- Horizontal bracket high on a stacker's mast. It anchors two lifting chains and a cable, and keeps the lift cylinder from swaying.
- Datum: the rear face of a vertical steel flange, 220 mm wide, to which it is welded. This is y = 0 (y rearward); the mast's centreline is x = 0.
- Cylinder barrel: 63 mm diameter, vertical, at x = 0, y = 65.5. It slides through during assembly.
- Chain anchors: M16 studs at x = ±86, y = 25.5, nutted below. Each pulls up with 7.4 kN.
- Cable gland: M16 x 1.5 at x = 131, y = 15.5.
- The carriage passes behind: its lugs fill |x| = 62 to 176 from y = 80.5, and its plate begins at y = 131.
- 200 a year, indoors, painted.

All the holes are vertical and the passing lugs limit the outline, so one flat profile suits: 25 mm S355, laser cut, with the gland's hole tapped.

Two wings carry the chains and the cable. They reach x = ±160 but only y = 48, well short of the lugs. A nose in the middle, 110 mm wide, surrounds the barrel and runs back to y = 115.5. It passes between the lugs with 7 mm on each side, and its corners are rounded to 40 mm. The barrel's hole is 65 mm, so it slides in with 1 mm all round and can then lean no further.

The chains pull 25.5 mm from the weld, a moment of 14.7 kN x 25.5 mm = 375 N m. Welds above and below, 25 mm apart, take it as 15 kN each along 220 mm. The plate itself bends with 375,000 / 22,900 = 16 MPa.

The model, in CadQuery:

```python
"""Mast yoke. Steadies the cylinder and holds the fixed ends of the chains and of the forks' cable.

y is the stacker's own here: the flange's rear face, y = 0 in the brief, lies at y = 672. The underside is z = 0.
"""

import cadquery as cq

CLEAR = {3: 3.4, 4: 4.5, 5: 5.5, 6: 6.6, 8: 9, 10: 11, 12: 13.5, 16: 17.5, 20: 21}  # clearance holes by metric thread size

MAST_Y = 660
CHANNEL_W = 119
INNER_SET_BACK = 18
OUTER_Y = MAST_Y + CHANNEL_W / 2
INNER_Y = OUTER_Y + INNER_SET_BACK
BARREL_D = 63
CROSSHEAD_HALF = 70
PULLEY_W = 32
CHAIN_R = 40
CHAIN_X = CROSSHEAD_HALF + PULLEY_W / 2
SHEAVE_X = 131
SHEAVE_R = 50
YOKE_T = 25
YOKE_DEPTH = 60
YOKE_FLANGE_T = 12


def plate(x0, x1, y0, y1):
    return (
        cq.Workplane("XY")
        .center((x0 + x1) / 2, (y0 + y1) / 2)
        .rect(x1 - x0, y1 - y0)
        .extrude(YOKE_T)
    )


front, back = MAST_Y + YOKE_FLANGE_T, MAST_Y + YOKE_DEPTH
yoke = plate(-160, 160, front, back).union(plate(-55, 55, front, INNER_Y + 50))
yoke = yoke.edges("|Z").edges(">>Y[-2]").fillet(10)
yoke = yoke.edges("|Z").edges(">Y").fillet(40)
yoke = (
    yoke.faces(">Z")
    .workplane(origin=(0, 0, YOKE_T))
    .pushPoints([(0, INNER_Y)])
    .hole(BARREL_D + 2)
    .pushPoints([(CHAIN_X, INNER_Y - CHAIN_R), (-CHAIN_X, INNER_Y - CHAIN_R)])
    .hole(CLEAR[16])
    .pushPoints([(SHEAVE_X, INNER_Y - SHEAVE_R)])
    .hole(16)  # M16 x 1.5
)

result = yoke
```
